Argon at 0.7 bar enters a sputter coater through the turning spindle of its needle valve, which users set by hand over three turns, with 0.4 N m at worst. Depths are from the cabinet wall's outer face: the brass valve body has a 9 mm reamed bore from 4.6 to 12 mm, an M8 x 0.5 thread from 13 to 19 mm, a 7 mm reamed bore to 25 mm, and a 2 mm stop pin that crosses at 1.5 mm, 4.2 mm off the axis. When shut, the spindle must press a loose needle's flange at 26.5 mm; the needle's 3.2 mm stem hangs inside it on a 1.5 mm pin at 24.7 mm, the hose fitting's M5 stud, 4 mm long, screws into its outer end, and 200 are built yearly.

Hand and hose both pull sideways on this spindle, and the fine thread shouldn't feel it. So I guide it on both sides of the thread: two 8.96 mm lands outside and a 6.96 mm nose inside, each with 0.04 mm of play. It is turned from 304 bar, with guides, grooves and thread in one chucking; steel runs in brass without galling.

Between the lands a 6.6 mm groove squeezes a 6.5 x 1.5 O-ring by 20% and keeps the argon in. Further out, a 4 mm groove straddles the stop pin. Its inner wall meets the pin after 1.5 mm, or three turns. This groove is the weakest section between thimble and thread, yet 0.4 N m gives it only 400/42 = 10 MPa.

Gas runs down a 3.5 mm bore. Two 1.5 mm cross holes near the tip hold the needle's pin and let the gas out, and there the tip narrows to 6.4 mm so that it can pass. Outside, a knurled 13 mm thimble serves the fingers.

The part in CadQuery (millimetres):

```python
"""Valve spindle. Its lands and its nose run in two reamed guides, which take the side load of hand and hose. The gas runs down its bore and out of a cross hole."""

from math import pi, radians, tan
import cadquery as cq

SPINDLE_D = 9
THIMBLE_D = 13
THIMBLE_FROM = 8
THIMBLE_TO = 22
NOSE_D = 7
NOSE_TO = 23.3
TIP_D = 6.4
GUIDE_PLAY = 0.04
SPINDLE_THREAD = 8
SPINDLE_FROM = 13
SPINDLE_TO = 18
SPINDLE_NOSE = 26.5
SPINDLE_SEAL_AT = 8
SPINDLE_ROOT_D, SPINDLE_GROOVE_W, SPINDLE_BORE, SPINDLE_CROSS_D, SPINDLE_CROSS_AT = 6.6, 2, 3.5, 1.5, 24.7
VALVE_LIFT = 1.5
VALVE_PIN_D = 2
VALVE_PIN_AT = 1.5
STOP_GROOVE_D = 6.2
STOP_GROOVE_W = 4
STOP_GROOVE = [z - VALVE_PIN_AT - VALVE_PIN_D / 2 - VALVE_LIFT for z in (0, STOP_GROOVE_W)]
FITTING_THREAD = 5
PORT_TAP = 5.5
PITCH = {2.5: 0.45, 3: 0.5, 4: 0.7, 5: 0.8, 6: 1}
EDGE = 0.5
RELIEF = 2
KNURL_PITCH, KNURL_SLANT, KNURL_H = 1.6, 30, 0.25


def knurl(d, z0, z1):
    """Raised diamonds in staggered rows, their tips on the diameter."""
    teeth, root = round(pi * d / KNURL_PITCH), d / 2 - KNURL_H
    rows = round((z1 - z0) * 2 * tan(radians(KNURL_SLANT)) / KNURL_PITCH)
    along, across = 0.95 * (z1 - z0) / rows, 0.95 * pi * root / teeth
    diamond = (
        cq.Workplane("YZ")
        .polyline([(across, 0), (0, along), (-across, 0), (0, -along)])
        .close()
        .extrude(1.2 * KNURL_H, taper=50)
        .val()
    )
    diamonds = cq.Workplane("XY")
    for k in range(1, rows):
        row = (
            cq.Workplane("XY", origin=(0, 0, z0 + (z1 - z0) * k / rows))
            .polarArray(d / 2 - 1.2 * KNURL_H, 180 * k / teeth, 360, teeth)
            .eachpoint(lambda loc: diamond.moved(loc), useLocalCoordinates=True)
        )
        diamonds = diamonds.add(row)
    return diamonds


def cross_hole(plane):
    return (
        cq.Workplane(plane, origin=(0, 0, -SPINDLE_CROSS_AT))
        .circle(SPINDLE_CROSS_D / 2)
        .extrude(TIP_D, both=True)
    )


land, nose = SPINDLE_D - GUIDE_PLAY, NOSE_D - GUIDE_PLAY
thimble_root = THIMBLE_D / 2 - KNURL_H
thimble_end = THIMBLE_D / 2 - EDGE
root_edge = EDGE - KNURL_H

# The tapped hole has its core drilled 1.5 pitches further.
pitch = PITCH[FITTING_THREAD]
core = round(FITTING_THREAD - pitch, 1)
tap_end = THIMBLE_TO - PORT_TAP
core_end = tap_end - 1.5 * pitch

profile = [
    # thimble, up to the root of its knurl
    (thimble_end, THIMBLE_TO),
    (thimble_root, THIMBLE_TO - root_edge),
    (thimble_root, THIMBLE_FROM + root_edge),
    (thimble_end, THIMBLE_FROM),
    (land / 2, THIMBLE_FROM),
    # stop groove, O-ring groove, thread and nose
    (land / 2, STOP_GROOVE[1]),
    (STOP_GROOVE_D / 2, STOP_GROOVE[1]),
    (STOP_GROOVE_D / 2, STOP_GROOVE[0]),
    (land / 2, STOP_GROOVE[0]),
    (land / 2, SPINDLE_GROOVE_W / 2 - SPINDLE_SEAL_AT),
    (SPINDLE_ROOT_D / 2, SPINDLE_GROOVE_W / 2 - SPINDLE_SEAL_AT),
    (SPINDLE_ROOT_D / 2, -SPINDLE_GROOVE_W / 2 - SPINDLE_SEAL_AT),
    (land / 2, -SPINDLE_GROOVE_W / 2 - SPINDLE_SEAL_AT),
    (land / 2, RELIEF - SPINDLE_FROM),
    (SPINDLE_ROOT_D / 2, RELIEF - SPINDLE_FROM),
    (SPINDLE_ROOT_D / 2, -SPINDLE_FROM),
    (SPINDLE_THREAD / 2, -SPINDLE_FROM),
    (SPINDLE_THREAD / 2, EDGE - SPINDLE_TO),
    (nose / 2, -SPINDLE_TO),
    (nose / 2, -NOSE_TO),
    (TIP_D / 2, -NOSE_TO - EDGE),
    (TIP_D / 2, 0.2 - SPINDLE_NOSE),
    (TIP_D / 2 - 0.2, -SPINDLE_NOSE),
    # bore and tapped hole
    (SPINDLE_BORE / 2, -SPINDLE_NOSE),
    (SPINDLE_BORE / 2, core_end),
    (core / 2, core_end),
    (core / 2, tap_end),
    (FITTING_THREAD / 2, tap_end),
    (FITTING_THREAD / 2, THIMBLE_TO),
]

spindle = (
    cq.Workplane("XZ")
    .polyline(profile)
    .close()
    .revolve(360, (0, 0), (0, 1))
    .cut(cross_hole("XZ"))  # one for the needle's pin, one for the gas
    .cut(cross_hole("YZ"))
    .union(knurl(THIMBLE_D, THIMBLE_FROM, THIMBLE_TO))
)

result = spindle
```
